A prosthetic thumb needs one soft cover from the palm to its end joint, 100 a year. Take as datum the point on the thumb's swing axis level with its base drive; the axis runs along the hand. The base axle lies 8.75 mm from it, the middle joint 46 mm further and the end joint another 24 mm. The bones are 12 and 10 mm wide. The thumb swings 90 degrees, its base bends 60, its middle joint 70 and its end joint 80, with lasting torques of 0.94, 0.84, 0.42 and 0.11 N m, of which the cover may take a third. It closes a window in the palm's 1.6 mm shell, which reaches from 13 mm below the datum to 51 mm above it, 22 mm from it across the palm, and round the hand's side to the edge of the back shell, 7 mm behind it. Two hard plates will sit on the thumb's back. It must keep out dust and splashes, and grip.

The base moves in two directions under this cover, so it can't be a tight sleeve there. The ball of the thumb is a hollow mound with a wall of 1.8 mm, in which the bone's root moves freely; further out the skin fits the bones. Silicone of 10 Shore A keeps the force needed to fold it low.

In the palm, a hem along the window reaches 2.5 mm behind the shell and is about 1.25 mm thick. It is buttoned in and bonded, so a pull on the thumb can't draw it out. At the hand's side the edge is bonded without a hem, which keeps dirt out there too.

It ends in the fold of the end joint, where the tip's own skin is bonded on. Windows for the two plates leave 0.15 mm round them, and a groove inside takes the thumb's lead. Open below, that gap would lead to the hollow and the bones, and let dust and splashes in. Sealant in the gap wouldn't last: the strip of skin between the plates would stretch from 4 to some 15 mm as the middle joint bends, and pull at its sealed edges with some 0.5 MPa, where silicone joints are designed for 0.14. Instead, a film of the same silicone, 0.5 mm thick, closes both windows from below: it lies over the bones, and round the plates where they hang beside them. The plates' designer is asked to hollow them by 0.55 mm over the bones, and the second by 0.25 mm where the joints' forks swing under it, which leaves it about 0.5 mm thick there at one edge. The film is bonded between plate and bone, but left free over the last 8 mm toward each joint. At the middle joint 16 mm of film then stretch by 11 mm, or 70%; with a modulus of 0.4 MPa and 14 mm wide they pull with 2 N, 13 mm from the axle, which adds 0.03 N m. The torque that the whole skin takes is still to be measured with the film in place: 0.14 N m at most at the middle joint, and 0.036 at the end joint. It is pressed in a split mould; the mound's open side lets the core out.

The part in build123d (millimetres):

```python
"""Thumb skin, in the first bone's frame: the origin lies on the base axle, 8.75 mm from the brief's datum, X runs along the bone and Z to its back.
The palm's outlines are in the hand's frame: u toward the little finger, d toward the back, h up the hand. The datum lies there at u = -20, d = -10.25, h = 75."""

import math
from bisect import bisect
from collections import namedtuple
from functools import cache
from itertools import accumulate
from build123d import *

BOND = 0.05
MODULE = 0.5
SHIFT = 0.25
WORM_D = 5.25
Gearmotor = namedtuple("Gearmotor", "length grams volts ratio speed rated peak amps")
GEARMOTORS = {6: Gearmotor(19, 2.8, 6, 136, 3000, 0.017, 0.05, 0.7), 8: Gearmotor(24, 6, 6, 102, 1760, 0.03, 0.085, 0.7),
              10: Gearmotor(31, 12, 12, 94, 2040, 0.065, 0.2, 0.9), 12: Gearmotor(32, 18, 12, 72, 2500, 0.087, 0.272, 1.54)}
FINGER_TEETH, ROOT_TEETH, SWING_TEETH = 16, 24, 36
CENTRES = {z: (z * MODULE + WORM_D) / 2 + SHIFT * MODULE for z in (FINGER_TEETH, ROOT_TEETH, SWING_TEETH)}
WORM_Z = CENTRES[FINGER_TEETH]
WALL_END = 6.2
FORK_W = 10
CHEEK = 3.8
FORK_TOP = 10.25
FORK_BROW = 9.4
TONGUE_R = 3.4
ANGLE_SENSOR = (3, 2.4, 0.8)
ANGLE_SENSOR_Z = 2.9
LEAD_Z = -1.6
Digit = namedtuple("Digit", "first rise second fold drop motor shoulder bends rows dome plates")
THUMB = Digit(46, 0.9, 24, 4, 0, 10, 8.5, (9, 31), [
    (-8, -14, 17, -29, 9, 2.1, -25), (0, -16.3, 19, -33.5, 12.8, 2.1, -25), (10, -18.8, 20.3, -35, 15.6, 2.1, -25), (20, -21, 21.3, -34.6, 16.5, 2.1, -25),
    (30, -22.6, 21.8, -32.8, 16, 2.15, -25), (38, -22, 20.8, -30, 15.2, 2.25, -22), (46, -17.8, 17.5, -25, 14.2, 2.4, -14), (54, -11.8, 12, -15, 13.7, 2.5, -5),
    (62, -8.6, 9, -6.6, 13.8, 2.6, 0), (70, -7.9, 8.6, -4.6, 14.5, 2.6, 0), (78, -7.8, 8.7, -3.4, 14.6, 2.5, 0), (86, -7.2, 8, -1.6, 14.5, 2.5, 0),
    (94, -6.2, 7, 1.2, 14.3, 2.4, 0)], 7, [  # the thumb's plates are outlines, seen from its back
    [(22, 8, 3), (32, 0.3, 12), (42.5, 0.3, 5), (42.5, 14, 4), (22, 14, 2)], [(-1.5, -1, 6), (23.5, -4.4, 5), (23.5, 13, 2), (-1.5, 13, 5)],
    [(-0.2, -5.9, 4), (21, -5.2, 14), (28.5, 1, 4), (28.5, 12), (-0.2, 12, 2)]])
THUMB_PLATE_Z = 7.5
END_TUBE, END_MOTOR = 21, 6  # the end bone's length and its motor, alike in all digits
CAP_D = 9
CAP_ROOM = 0.8
CAP_END = 0.9
CAP_R = 2.5
CAP_TIP = WALL_END + GEARMOTORS[END_MOTOR].length + CAP_ROOM + CAP_END
MOUND_DOME, MOUND_WALL = 7, 1.8
MOUND_HEM, MOUND_HEM_T = 2.5, 1.3  # how far its hem reaches behind the palm frame
SKIN_BEND = 12  # length over which the skin turns at the end joint; at the thumb's middle joint it is 20
PLATE_GAP = 0.15
PLATE_FILM = 0.5  # closes the plates' windows from below
PLATE_CORNER = 4
CREASE_STEP = 2.6
CREASE_LEAN = 22
SENSOR, SENSOR_BACK, KEEL_Z = (6, 5, 0.5), 6.4, 1.5
THUMB_AT, THUMB_SWING, THUMB_LIFT = (-20, -10.25, 75), 30, 32
PALM_ROWS = [(46, -34.3, 30.5, -22, 19, 0, 2.7, 3.5, 3, 0), (60, -35.3, 35, -22, 19, 0.5, 2.9, 3.5, 3, 0), (70, -36.5, 38.4, -21, 18.5, 1.5, 3.2, 3.6, 3, 0),
             (85, -38.5, 42, -19.5, 17.7, 2.5, 3.7, 4, 3.1, 0), (105, -41.5, 44.5, -18.3, 17.3, 3.5, 4.3, 4.7, 3.3, 0),
             (125, -43.5, 45.5, -17.7, 17.2, 4, 4.6, 5, 3.3, 0), (152, -44, 45.5, -16.5, 17.2, 4, 4.6, 5, 3.3, 0)]
WALL = 1.6
SEAM_D = -3.2
MOUND = [(-50, 126), (-40, 126.5), (-32.5, 126.2), (-23.8, 124), (-13.6, 118.1), (-4.6, 108.3), (0.6, 97), (1.6, 86.5), (-1.2, 75.6), (-7.7, 68.3),
         (-16.8, 64.2), (-26.1, 62.3), (-33, 63.6), (-37, 66)]
MOUND_FOOT = [(-20.5, 61.8), (-18.5, 63.2), (-15.9, 64.9), (-13.3, 66.2), (-9, 68), (-6, 70.2), (-2.9, 73.6)]  # d, h: its edges, seen from the side
CUT, KEEP = Mode.SUBTRACT, Mode.INTERSECT
SIDE = Plane.XZ  # a side view: its normal is -Y
ALONG_Z = Plane((0, 0, 0), x_dir=(0, 0, 1), z_dir=(0, 1, 0))  # X up the limb, Y across it, Z to its back


def polar(r, degrees):
    return r * math.cos(math.radians(degrees)), r * math.sin(math.radians(degrees))


def outline(plane, *corners):
    """A face on the plane through corners (x, y) or (x, y, radius)."""
    with BuildSketch(plane) as sketch:
        with BuildLine():
            FilletPolyline(*[c[:2] for c in corners], radius=[c[2] if len(c) > 2 else 0 for c in corners], close=True)
        make_face()
    return sketch.sketch


def curved(plane, points, *corners):
    """A face on the plane inside a smooth curve, which closes on itself or over straight lines through the corners."""
    with BuildSketch(plane) as sketch:
        with BuildLine():
            Spline(*points, periodic=not corners)
            if corners:
                Polyline(points[-1], *corners, points[0])
        make_face()
    return sketch.sketch


def oblong(x0, x1, y0, y1, r=0):
    return (x0, y0, r), (x1, y0, r), (x1, y1, r), (x0, y1, r)


def prism(sketch, way, start, end):
    """The solid that the sketch sweeps from start to end along an axis."""
    return Solid.extrude(sketch.face().moved(Location(way.direction * start)), way.direction * (end - start))


def pull(sketch, way, start, end, mode=Mode.ADD):
    """Extrudes the sketch from start to end along an axis, in the part being built."""
    extrude(sketch.moved(Location(way.direction * start)), end - start, way.direction, mode=mode)


def flanks(sketch, width):
    """Thins the part being built to this width across Y, inside a side outline."""
    pull(sketch, Axis.Y, width / 2, 20, CUT)
    pull(sketch, Axis.Y, -20, -width / 2, CUT)


def spin(*corners, mode=Mode.ADD):
    """Revolves the section (r, z) in the part being built."""
    revolve(outline(Plane.XZ, *corners), Axis.Z, mode=mode)


def rod(at, way, d, length):
    return Solid.make_cylinder(d / 2, length, Plane(at, z_dir=way))


def between(rows, s, stations=None):
    """The row at s, on curves that pass through the rows and never overshoot them."""
    stations = stations or [r[0] for r in rows]
    k = min(max(bisect(stations, s) - 1, 0), len(rows) - 2)
    rate = lambda i, c: (rows[i + 1][c] - rows[i][c]) / (stations[i + 1] - stations[i])
    h = stations[k + 1] - stations[k]
    t, row = (s - stations[k]) / h, []
    for c in range(len(rows[0])):
        here = rate(k, c)
        p, q = (2 * here * r / (here + r) if here * r > 0 else 0 for r in (rate(max(k - 1, 0), c), rate(min(k + 1, len(rows) - 2), c)))
        row.append((1 + 2 * t) * (1 - t) ** 2 * rows[k][c] + t * (1 - t) ** 2 * h * p + t * t * (3 - 2 * t) * rows[k + 1][c] + t * t * (t - 1) * h * q)
    return row


def section(row, count=24):
    """Points round a row (x, y0, y1, z0, z1, shift of the widest line, fullness above, below at -y, below at +y, twist)."""
    x, y0, y1, z0, z1, shift, above, left, right, twist = row
    mid, (cos, sin), points = (z0 + z1) / 2 + shift, polar(1, twist), []
    for k in range(count):
        c, s = polar(1, 90 + k * 360 / count)
        n = above if s > 0 else left if c < 0 else right
        r = (abs(c) ** n + abs(s) ** n) ** (-1 / n)
        y, z = (y0 + y1) / 2 + r * c * (y1 - y0) / 2, mid + r * s * (z1 - mid if s > 0 else mid - z0)
        points.append((x, y * cos - z * sin, y * sin + z * cos))
    return points


def grown(rows, by):
    """The rows of a surface that lies so far outside these."""
    out = []
    for k, row in enumerate(rows):
        a, b = rows[max(k - 1, 0)], rows[min(k + 1, len(rows) - 1)]
        out.append((row[0], *(row[i] + by * (-1) ** i * min(math.hypot(1, (b[i] - a[i]) / (b[0] - a[0])), 1.8) for i in range(1, 5)), *row[5:]))
    return out


def dome(row, depth):
    """Rows that close an end over so much length."""
    x, y0, y1, z0, z1, shift, *full, twist = row
    y, z = (y0 + y1) / 2, (z0 + z1) / 2
    sizes = [polar(1, a) for a in (20, 40, 55, 70, 83)]
    return [(x + depth * s, y + (y0 - y) * c, y + (y1 - y) * c, z + (z0 - z) * c, z + (z1 - z) * c, shift * c, *(2 + (n - 2) * c for n in full), twist) for c, s in sizes]


def stations(rows, grow=0, foot=0, tip=0, step=3):
    """Rows at even steps over the surface; foot and tip are the lengths of domes beyond the first and the last row."""
    rows = grown(rows, grow)
    rows = (dome(rows[0], -foot - grow)[::-1] if foot else []) + rows + (dome(rows[-1], tip + grow) if tip else [])
    run = [0, *accumulate(math.hypot(b[0] - a[0], sum(abs(b[i] - a[i]) for i in range(1, 5)) / 4) for a, b in zip(rows, rows[1:]))]
    count = round(run[-1] / step)
    return [between(rows, run[-1] * k / count, run) for k in range(count + 1)]


def lofted(rows, place, count=24):
    """The smooth solid through the rows; place gives the frame in which each lies."""
    wires = [Wire([Edge.make_spline([Vector(p) for p in section(row, count)], periodic=True, parameters=list(range(count + 1)))]).moved(place(row[0])) for row in rows]
    return Solid.make_loft(wires)


def bent(joints, x):
    """The frame in which a digit's skin lies at x: it turns at each joint (x, z, angle, length of the bend)."""
    place = Location()
    for at, z, angle, length in joints:
        t = min(max((x - at) / length + 0.5, 0), 1)
        place = place * Pos(at, 0, z) * Rot(0, angle * t * t * (3 - 2 * t), 0) * Pos(-at, 0, -z)
    return place


YOKE = Pos(*THUMB_AT) * Rot(0, 0, 90 + THUMB_SWING) * ALONG_Z.location
THUMB_ROOT = YOKE * Pos(0, 0, CENTRES[ROOT_TEETH]) * Rot(0, -THUMB_LIFT, 0)
ON_WORM = Plane((0, 0, 0), x_dir=(0, 0, -1), z_dir=(1, 0, 0)).location  # turns a worm's or a motor's Z onto X, with its X toward the wheel
ON_MOTOR = Pos(0, 0, WORM_Z) * ON_WORM  # the same, on the axis of an end bone's motor


def bones(digit):
    """In the first bone's frame: the frames of the three bones."""
    second = Pos(digit.first, 0, digit.rise) * Rot(0, digit.bends[0], 0)
    return Location(), second, second * Pos(digit.second, 0, 0) * Rot(0, digit.bends[1], 0)


def tube_r(motor):
    return max(motor + 2, FORK_W) / 2


def folds(digit):
    """Along the skin, where it turns over the middle and the end joint, and at what z."""
    along, down = polar(digit.fold, digit.bends[0])
    return digit.first - along, digit.first - along + digit.fold + digit.second, digit.rise + down


def skin_frame(digit, x):
    middle, end, z = folds(digit)
    return bent([(middle, z, digit.bends[0], 20 if digit is THUMB else SKIN_BEND), (end, z, digit.bends[1], SKIN_BEND)], x)


def skin_rows(digit):
    return [(*r[:5], 0, r[5], r[5], r[5], r[6]) for r in digit.rows]


def digit_body(digit, grow=0):
    rows = stations(skin_rows(digit), grow, MOUND_DOME if digit is THUMB else 0, digit.dome, 2.6)
    return lofted(rows, lambda x: skin_frame(digit, x), 24 if digit is THUMB else 16)


def sheath(radius, top, *side, film=0):
    """The room of a bone in its skin: a round back, seen along it, and this outline, seen from the side; both grow by the film."""
    w, high, face = radius + BOND + film, top + BOND + film, outline(SIDE, *side)
    with BuildPart() as room:
        pull(outline(Plane.YZ, (-w, -9), (w, -9), (w, high, w - BOND), (-w, high, w - BOND)), Axis.X, -20, 60)
        pull(offset(face, film, mode=Mode.PRIVATE) if film else face, Axis.Y, -10, 10, KEEP)
    return room.part


def fork_room(x, z, way, top):
    """The outline round a fork on the axis (x, z) that points this way, from its chin over to the motor's tube."""
    return [(x + way * a, z + b) for a, b in ((3.2, -CHEEK - 0.15), (WALL_END + 0.15, 0.6), (WALL_END + 0.15, FORK_BROW + 0.1), (3, FORK_TOP + 0.1), (-2.7, FORK_TOP + 0.1), (-5.9, top + 0.3))]


def bone_rooms(digit, film=0):
    """The rooms of the three bones, in the first one's frame, with a film over them if it is given."""
    r, end_r, low, x, z = tube_r(digit.motor), tube_r(END_MOTOR), -CHEEK - 0.15, digit.first, digit.rise
    top, start, root = z + WORM_Z + r, digit.shoulder - 0.2, -TONGUE_R - 0.15
    belly = [(start, root - digit.drop / 3), (start + 3, root), (start + 8, root + 1), (x - 6, root + 1), (x - 3, z + low)]
    with BuildPart() as first:
        add(sheath(r, top, *belly, *fork_room(x, z, 1, WORM_Z + r), (start, top + 0.3), film=film))
        flanks(outline(SIDE, *oblong(0, x + 10, -9, top - 2 * r - BOND)), FORK_W + 2 * BOND)
    second = sheath(end_r, WORM_Z + end_r, *oblong(0, digit.second, low, FORK_TOP + BOND), film=film)
    with BuildPart() as third:
        add(sheath(end_r, WORM_Z + end_r, *fork_room(0, 0, -1, WORM_Z + end_r), (END_TUBE + 0.1, WORM_Z + end_r + 0.3), (END_TUBE + 0.1, KEEL_Z - SENSOR[2]), (7, KEEL_Z - SENSOR[2]), (2.8, low), film=film))
        add(ON_MOTOR * cap_body(BOND))
    return [place * room for place, room in zip(bones(digit), (first.part, second, third.part))]


def cap_body(grow=0):
    """Z runs along the end bone."""
    with BuildPart() as body:
        spin((0, END_TUBE - 1), (CAP_D / 2 + grow, END_TUBE - 1), (CAP_D / 2 + grow, CAP_TIP + grow, CAP_R + grow), (0, CAP_TIP + grow))
    return body.part


def plate_window(digit, k, grow=0):
    """What the plate on the k-th bone takes out of the skin's back."""
    if digit is THUMB:
        return bones(digit)[k] * prism(offset(outline(Plane.XY, *digit.plates[k]), grow, mode=Mode.PRIVATE), Axis.Z, THUMB_PLATE_Z - grow, 20)
    x0, x1, z = digit.plates[k]
    r = min(PLATE_CORNER, (x1 - x0) / 2 - 0.5) + grow
    return bones(digit)[k] * prism(outline(SIDE, (x0 - grow, z - grow, r), (x1 + grow, z - grow, r), (x1 + grow, 19), (x0 - grow, 19)), Axis.Y, -12, 12)


def plate_pocket(k):
    """The window for the thumb's plate on the k-th bone, down to the film that stays over the bones."""
    with BuildPart() as pocket:
        add(plate_window(THUMB, k, PLATE_GAP))
        for room in bone_rooms(THUMB, PLATE_FILM):
            add(room, mode=CUT)
    return pocket.part


def fold_frame(digit, x, lean):
    """The plane of a fold that crosses the pad side at x and leans back toward the knuckle."""
    return skin_frame(digit, x) * Pos(x, 0, between(skin_rows(digit), x)[3]) * Rot(0, -lean, 0)


def beyond_seam(digit, k):
    """All beyond the fold of the end joint (k = 2), where the tip's own skin begins; the thumb has no seam at its middle joint."""
    x = folds(digit)[k - 1] + (-0.5 if digit is THUMB else 1 if k == 2 else CREASE_STEP / 2)
    lean = 0 if digit is THUMB else CREASE_LEAN * k / 2
    return fold_frame(digit, x, lean) * prism(outline(SIDE, (0, -12), (0, 9), (31 * math.tan(math.radians(1.6 * lean)), 40), (70, 40), (70, -50), (10, -50)), Axis.Y, -30, 30)


def lead_way(digit, k):
    """The groove for the digit's lead beside the k-th bone, and the room of the angle sensor on its fork."""
    low, high, sensor = LEAD_Z - 0.5, 0.8, ANGLE_SENSOR_Z + ANGLE_SENSOR[1] / 2 + 0.2
    x, z, pad = digit.first, digit.rise, END_TUBE - SENSOR_BACK
    side = [[(-5, z + low), (x + 2, z + low), (x + 2, z + sensor), (x - 4.5, z + sensor), (x - 8, z + high), (-5, z + high)], oblong(-1, digit.second + 1, low, 1.3),
            [(-2, low), (3, low), (8, 0.6), (pad + 1, 0.6), (pad + 1, 2), (5, 2), (2, sensor), (-2, sensor)]][k]
    return bones(digit)[k] * prism(outline(SIDE, *side), Axis.Y, -FORK_W / 2 - ANGLE_SENSOR[2] - 0.1, -4)


def wheel_room(digit, k):
    return bones(digit)[k] * rod((0, -2, 0), (0, 1, 0), (FINGER_TEETH + 2) * MODULE + 0.3, 4)


def thumb_skin_tools():
    hem = THUMB_ROOT.inverse() * mound_hem()
    frame, *others = (THUMB_ROOT.inverse() * cutter for cutter in round_the_mound())
    outside = [beyond_seam(THUMB, 2), *(plate_pocket(k) for k in (0, 1)), frame - hem, *others]
    return digit_body(THUMB) + hem, outside, [*bone_rooms(THUMB), wheel_room(THUMB, 1), wheel_room(THUMB, 2), *(lead_way(THUMB, k) for k in range(3)), mound_room()]


def skin(body, outside, rooms):
    with BuildPart() as piece:
        add(body)
        for cutter in outside + rooms:
            add(cutter, mode=CUT)
        add(piece.solids().sort_by(SortBy.VOLUME)[-1], mode=Mode.REPLACE)
    return piece.part


@cache
def palm_body(grow=0):
    return lofted(stations(PALM_ROWS, grow, step=7), lambda h: ALONG_Z.location, 32)


def beside_the_mound(margin):
    """The palm frame round the mound's window, drawn through the hand."""
    u0, h0 = -24, 95
    window = [(u - margin * (u - u0) / math.hypot(u - u0, h - h0), h - margin * (h - h0) / math.hypot(u - u0, h - h0)) for u, h in MOUND[2:]]
    return prism(curved(SIDE, window, (-37 - margin, 40), (30, 40), (30, 170), (window[0][0], 170)), Axis.Y, -60, 20)


def flank_of_frame(edge, to, lift=0):
    """The palm frame under or over the mound, from this edge to the height h = to."""
    return prism(curved(Plane.YZ, [(d, h + lift) for d, h in edge], (edge[-1][0], to), (edge[0][0], to)), Axis.X, -51, lift - 27)


def round_the_mound():
    """All that the thumb's skin keeps out of: the frame, the back shell and the palm's works."""
    works = outline(SIDE, (-38.2, 112), (-34, 100), (-31, 80), (-28, 66), (-28, 60), (10, 60), (10, 135), (-38.2, 135))
    return [beside_the_mound(0.1), flank_of_frame(MOUND_FOOT, 55, 0.1), Pos(-60, SEAM_D - 0.1, 40) * Solid.make_box(90, 40, 130), prism(works, Axis.Y, -13.4, 0)]


def mound_hem():
    """It is buttoned behind the edge of the frame's window and bonded there; on the flank, the skirt is bonded to the edges of the shells."""
    with BuildPart() as hem:
        add(beside_the_mound(MOUND_WALL + MOUND_HEM))
        add(beside_the_mound(-MOUND_HEM), mode=CUT)
        pull(outline(SIDE, *oblong(-26, 10, 55, 132)), Axis.Y, -30, -10, KEEP)
        add(palm_body(-WALL - BOND), mode=KEEP)
        add(palm_body(-WALL - MOUND_HEM_T), mode=CUT)
    return hem.part


def mound_room():
    """The hollow of the mound, in which the thumb's root moves; a skirt stays along the frame and the back shell."""
    with BuildPart() as room:
        add(THUMB_ROOT * lofted(stations(skin_rows(THUMB)[:8], -MOUND_WALL, MOUND_DOME, 4 + MOUND_WALL, 4), lambda x: skin_frame(THUMB, x)))
        add(beside_the_mound(1.5), mode=CUT)
        add(flank_of_frame(MOUND_FOOT, 55, 1.5), mode=CUT)
        pull(outline(SIDE, (-33, 60), (-36.6, 85), (-41, 120), (-41, 140), (-60, 140), (-60, 60)), Axis.Y, SEAM_D - 1.4, 20, CUT)
        add([THUMB_ROOT * plate_window(THUMB, k, PLATE_GAP + PLATE_FILM) for k in (0, 1)], mode=CUT)  # the film stays round the plates
    return THUMB_ROOT.inverse() * room.part


result = skin(*thumb_skin_tools())
```
